- End stop of a small lead screw: it turns with the screw and is struck from the side by a dog on the nut.
- Screw end: 6 mm in diameter with a 4 mm through bore that must stay open for a cable. A notch 2.4 mm wide cuts through the wall on one side. A shoulder and a circlip leave 1.67 mm between them for this piece.
- Dog: it sweeps between radii 5.7 and 7 mm and at the stop overlaps this piece by 0.8 mm along the axis. Its flank must then stand 15 degrees from the notch's centre line.
- Torque at the stop: up to 0.125 N m; it is also met, more gently, at every homing.
- Free space round the axis: radius 11 mm.
- Greased surroundings; 500 a year.

Everything this piece does lies in one flat outline, so it is laser cut from hard 301 strip, with no bending or machining. The hardness resists the repeated blows.

A tab 2.3 mm wide drops into the notch and turns the washer with the screw. It ends at 2 mm radius, flush with the bore, so the cable passes. At 0.125 N m the tab takes about 50 N at 2.5 mm radius; over 2.3 x 1.52 mm that is 14 MPa in shear.

The ring is 9.5 mm across, so the dog sweeps past it with nearly 1 mm to spare and meets only the lug. The lug reaches to 7 mm radius, the dog's full width, and spans 30 degrees, which puts its flank at the required 15. Fillets of 0.5 mm ease its roots. The 1.52 mm strip leaves 0.15 mm of play, so the circlip always enters its groove.

The model, in CadQuery:

```python
"""Stop washer."""

import math
import cadquery as cq

SMALL_BEARING = (6, 10, 3, 11.2, 0.6)
SHAFT_BORE = 4
SHAFT_D = SMALL_BEARING[0]
NUT_D = 14
DOG_OUT = NUT_D / 2
LUG_SPAN = 30
WASHER_D, WASHER_T, WASHER_FILLET, WASHER_PLAY, NOTCH_W = 9.5, 1.52, 0.5, 0.1, 2.4


def sector(r, span):
    half = math.radians(span / 2)
    x, y = r * math.cos(half), r * math.sin(half)
    return cq.Workplane("XY").lineTo(x, -y).threePointArc((r, 0), (x, y)).close()


lug = sector(DOG_OUT, LUG_SPAN).extrude(WASHER_T)
bore = cq.Workplane("XY").circle((SHAFT_D + WASHER_PLAY) / 2).extrude(WASHER_T)
key = cq.Workplane("XY", origin=(SHAFT_BORE / 2, 0, 0)).box(
    WASHER_T, NOTCH_W - WASHER_PLAY, WASHER_T, centered=(False, True, False)
)

washer = (
    cq.Workplane("XY")
    .circle(WASHER_D / 2)
    .extrude(WASHER_T)
    .union(lug)
    .edges("|Z")
    .edges("<X")
    .fillet(WASHER_FILLET)
    .cut(bore)
    .union(key)
)

result = washer
```
